- Job: carries 24 keystone jacks in a 1U rack panel and joins their screens to earth.
- Datum: middle of the panel's face; x right, y back, z up, in mm.
- Jacks: groups at x = ±53.75 and ±161.25, ports ±8.75, ±26.25 and ±43.75 from each. Openings 14.8 x 19.3, centred at z = 1.65; front at y = 14, edge 1.2–1.6 thick.
- Ears: cheeks 1.5 thick, inner faces at x = ±220.1, with mortises 1.8 x 8.3 at y = 14.75, z = 2.7 and -12.3.
- Plastic cover: 2.2 screws from behind at x = 0 and ±178.75, z = ±14.6; the end ones shift 0.5 sideways.
- Support arms: x = ±214.5 to ±220, z = -19 to 13. Their hooks drop 8.7 onto edges at z = 6.7, at x = ±218.5 to ±220, and pull back with 122 N each.
- Earth: M4 screw from behind, lug 9 across.
- Plug push: 50 N, giving under 0.5.
- Indoors, some condensation; 30,000 a year.

The jacks earth on the cut edges of their openings, so I choose stainless 304, which needs no plating there. At 1.5 mm it suits the latch. A progressive die pierces and bends it; brushing removes the burr.

Flanges reaching y = 30 make a channel of about 2,000 mm⁴. A mid-span push bends it 50 × 440³ / (48 × 200,000 × 2,000) = 0.22 mm, plus local give at the opening. The bottom flange runs full length. The top one stops at x = ±202, to leave room for the earth lug and for the arms, which rise to z = 21.7 as they are lifted out.

The ends are cut open above z = 6.7 as hook seats. Two 8 mm tenons per end enter the cheeks, the upper one directly under the seat to take the hook's pull.

The earth thread sits past the top flange at x = 210, z = 17. A collar drawn 1.2 forward gives it 2.7 mm, nearly four turns. Middle cover holes are round, 2.4; the outer ones are slots 3.4 long, which let the plastic move.

The model, in FreeCAD:

```python
"""Frame. A channel that carries the jacks, between the cheeks of the ears"""

import math

import FreeCAD as App
import Part
from FreeCAD import Vector

WIDTH = 482.6
HEIGHT = 43.6
GROUPS, GROUP_PITCH = 4, 107.5
PORTS, PORT_PITCH = 6, 17.5
NOSE_H = 16
PORT_W, LATCH_H = 14.8, 19.3  # keystone latch opening
LATCH_Z = (LATCH_H - NOSE_H) / 2  # the jack sits on the opening's lower edge, which centres its nose on z = 0
GROUP_X = [(i - (GROUPS - 1) / 2) * GROUP_PITCH for i in range(GROUPS)]
PORT_X = [x + (i - (PORTS - 1) / 2) * PORT_PITCH for x in GROUP_X for i in range(PORTS)]
SCREW_X, SCREW_Z = PORT_X[-2] - PORT_PITCH / 2, 14.6  # clear of the earth lug
SCREWS = [(x, z) for x in (-SCREW_X, 0, SCREW_X) for z in (-SCREW_Z, SCREW_Z)]
T = 1.5
PUNCH_R, END_R = 0.8, 2  # corners of reliefs and hook slots, corners that hands meet
COLLAR_H = 1.2  # tapped collars
WEB_Y, FLANGE_Y, TOP_FLANGE_W = 14, 30, 404
RELIEF_W, RELIEF_PAST = 2, 0.8
OPENING_R, SCREW_HOLE, SCREW_SLOT = 0.3, 2.4, 3.4
EARTH, EARTH_D = (210, 17), 4  # past the top flange's end; a driver passes over jacks and cables
SEAT_PLAY, SEAT_R = 1.5, 1.5
TENON_L = 8
TENON_PITCH = 15
WEB_BACK = WEB_Y + T
FOLD_Z = HEIGHT / 2 - 2 * T
CHEEK_PLAY = 0.1  # the arms spring in or are drawn out to the cheeks, by 0.5 at 10 N
SUPPORT_W = 440
ARM_TOP = 13  # lifted off its sill, the arm stays within the 1U
HOOK_NECK = 6
HOOK_SLOT = 1.8
ARM_X = SUPPORT_W / 2
HOOK_PLAY = (HOOK_SLOT - T) / 2
NECK_Z = ARM_TOP - HOOK_NECK
SILL_Z = NECK_Z - PUNCH_R + math.sqrt(PUNCH_R**2 - (PUNCH_R - HOOK_PLAY)**2)  # the slot's round end centres on the sill
SEAT_X, CHEEK_X = ARM_X - T - SEAT_PLAY, ARM_X + CHEEK_PLAY
TENON_Z = [SILL_Z - TENON_L / 2 - TENON_PITCH, SILL_Z - TENON_L / 2]  # the upper tenon lies right under the sill

Y_AXIS, Z_AXIS = Vector(0, 1, 0), Vector(0, 0, 1)


def edges_along(shape, axis):
    """The straight edges of shape that run parallel to axis."""
    return [
        edge for edge in shape.Edges
        if isinstance(edge.Curve, Part.Line) and abs(edge.Curve.Direction.dot(axis)) > 0.999
    ]


def block(x, z, width, height, radius=0):
    """Block as deep as the web, centred on x and z, with its corners rounded by radius."""
    box = Part.makeBox(width, T, height, Vector(x - width / 2, WEB_Y, z - height / 2))
    return box.makeFillet(radius, edges_along(box, Y_AXIS)) if radius else box


def slot(x, z, length, width):
    """Slot as deep as the web, centred on x and z, with its length along x."""
    r, d = width / 2, (length - width) / 2
    a, b = Vector(x - d, WEB_Y, z - r), Vector(x + d, WEB_Y, z - r)
    c, e = Vector(x + d, WEB_Y, z + r), Vector(x - d, WEB_Y, z + r)
    wire = Part.Wire([
        Part.LineSegment(a, b).toShape(),
        Part.Arc(b, Vector(x + d + r, WEB_Y, z), c).toShape(),
        Part.LineSegment(c, e).toShape(),
        Part.Arc(e, Vector(x - d - r, WEB_Y, z), a).toShape(),
    ])
    return Part.Face(wire).extrude(Vector(0, T, 0))


def bent(top, width):
    """Sheet that runs down the web from top and bends back into the lower flange."""
    def point(y, z):
        return Vector(-width / 2, y, z)

    def bend(radius):
        offset = radius * math.sqrt(0.5)
        return point(WEB_Y + 2 * T - offset, -FOLD_Z - offset)

    web_front, web_back = point(WEB_Y, top), point(WEB_BACK, top)
    outer_start, outer_end = point(WEB_Y, -FOLD_Z), point(WEB_Y + 2 * T, -HEIGHT / 2)
    inner_start, inner_end = point(WEB_Y + 2 * T, -HEIGHT / 2 + T), point(WEB_BACK, -FOLD_Z)
    flange_bottom, flange_top = point(FLANGE_Y, -HEIGHT / 2), point(FLANGE_Y, -HEIGHT / 2 + T)
    wire = Part.Wire([
        Part.LineSegment(web_front, outer_start).toShape(),
        Part.Arc(outer_start, bend(2 * T), outer_end).toShape(),
        Part.LineSegment(outer_end, flange_bottom).toShape(),
        Part.LineSegment(flange_bottom, flange_top).toShape(),
        Part.LineSegment(flange_top, inner_start).toShape(),
        Part.Arc(inner_start, bend(T), inner_end).toShape(),
        Part.LineSegment(inner_end, web_back).toShape(),
        Part.LineSegment(web_back, web_front).toShape(),
    ])
    return Part.Face(wire).extrude(Vector(width, 0, 0))


frame = bent(HEIGHT / 2, 2 * CHEEK_X)

# The top flange stops short of earth point and arms, with a relief at each end
fold = block(0, HEIGHT / 2, TOP_FLANGE_W, HEIGHT - 2 * FOLD_Z)
reliefs = [
    block(x, HEIGHT / 2, RELIEF_W, HEIGHT - 2 * (FOLD_Z - RELIEF_PAST), PUNCH_R)
    for x in (-(TOP_FLANGE_W + RELIEF_W) / 2, (TOP_FLANGE_W + RELIEF_W) / 2)
]
top_flange = bent(0, TOP_FLANGE_W)
flange_ends = [edge for edge in edges_along(top_flange, Z_AXIS) if edge.CenterOfMass.y > FLANGE_Y - 0.01]
top_flange = top_flange.makeFillet(END_R, flange_ends).mirror(Vector(0, 0, 0), Z_AXIS)
frame = frame.cut(fold).cut(reliefs).fuse(top_flange)

# Tenons into the cheeks
tenons = [block(0, z, 2 * (CHEEK_X + T), TENON_L) for z in TENON_Z]
frame = frame.fuse(tenons)

# Earth point: a tapped collar, drawn forward
earth = Vector(EARTH[0], WEB_Y - COLLAR_H, EARTH[1])
frame = frame.fuse(Part.makeCylinder((EARTH_D + T) / 2, COLLAR_H, earth, Y_AXIS))
frame = frame.cut(Part.makeCylinder(EARTH_D / 2, COLLAR_H + T, earth, Y_AXIS))

# keystone opening
openings = [block(x, LATCH_Z, PORT_W, LATCH_H, OPENING_R) for x in PORT_X]
frame = frame.cut(openings)

# The middle screws locate the cover; slots at the outer ones take up its shrinkage and heat
holes = [Part.makeCylinder(SCREW_HOLE / 2, T, Vector(x, WEB_Y, z), Y_AXIS) for x, z in SCREWS if x == 0]
slots = [slot(x, z, SCREW_SLOT, SCREW_HOLE) for x, z in SCREWS if x != 0]
frame = frame.cut(holes).cut(slots)

# Hook seats, open at the top
seats = [
    block(x, SILL_Z + HEIGHT / 2, WIDTH - 2 * SEAT_X, HEIGHT, SEAT_R)
    for x in (-WIDTH / 2, WIDTH / 2)
]
frame = frame.cut(seats).removeSplitter()
seat_corners = [
    edge for edge in edges_along(frame, Y_AXIS)
    if abs(edge.CenterOfMass.z - HEIGHT / 2) < 0.01
    and abs(abs(edge.CenterOfMass.x) - SEAT_X) < SEAT_PLAY
]
frame = frame.makeFillet(END_R, seat_corners)

result = frame
Part.show(result)
```
